Eight M3 button-head screws on each drone, sixteen a year, hold foamed-plastic shells down on metal inserts and are undone for rigging or service. The plastic under each head is 2 mm thick and creeps under load, so something has to carry the screw's tension, up to 500 N, past it to the insert, which is 4 mm across. Measured from the insert's face, the plastic ends 2 mm up at the floor of a 7.5 mm well, the head is 5.7 mm across, and the screw has 8 mm under its head, of which at least 4 mm should reach into the insert.

A metal spacer as long as the plastic is thick takes the whole tension. The shank is therefore 2 mm long and lands on the insert. The contact is a ring from 3.2 to 4 mm, and 500 N on its 4.5 mm² is 111 MPa, well under what 6061-T6 bears.

A flange 7 mm across and 1 mm thick drops into the 7.5 mm well and holds the shell down. The screw's head turns on it, so repeated rigging does not wear the plastic. Head to insert is then 3 mm, which leaves 5 mm of screw for the insert.

The shank is 5 mm across, to be bonded into the shell, with a 0.3 mm chamfer to start it in its hole. All its faces are round about one axis, so it is turned, drilled and parted from bar, then tumbled and anodised.

The part in build123d (millimetres):

```python
"""Screw bush."""

from build123d import *

SEAT = 2
SEAT_BUSH_D, SEAT_BUSH_BORE, SEAT_BUSH_CHAMFER, SEAT_FLANGE_D, SEAT_FLANGE_T = 5, 3.2, 0.3, 7, 1  # bonded into the shell's plastic, which is SEAT thick under the screw's head, it takes the screw's preload down to the insert
ON_BASE = (Align.CENTER, Align.CENTER, Align.MIN)

with BuildPart() as bush:
    Cylinder(SEAT_BUSH_D / 2, SEAT, align=ON_BASE)
    with Locations((0, 0, SEAT)):
        Cylinder(SEAT_FLANGE_D / 2, SEAT_FLANGE_T, align=ON_BASE)
    chamfer(bush.edges().sort_by(Axis.Z)[0], SEAT_BUSH_CHAMFER)
    Hole(SEAT_BUSH_BORE / 2)

result = bush.part
```
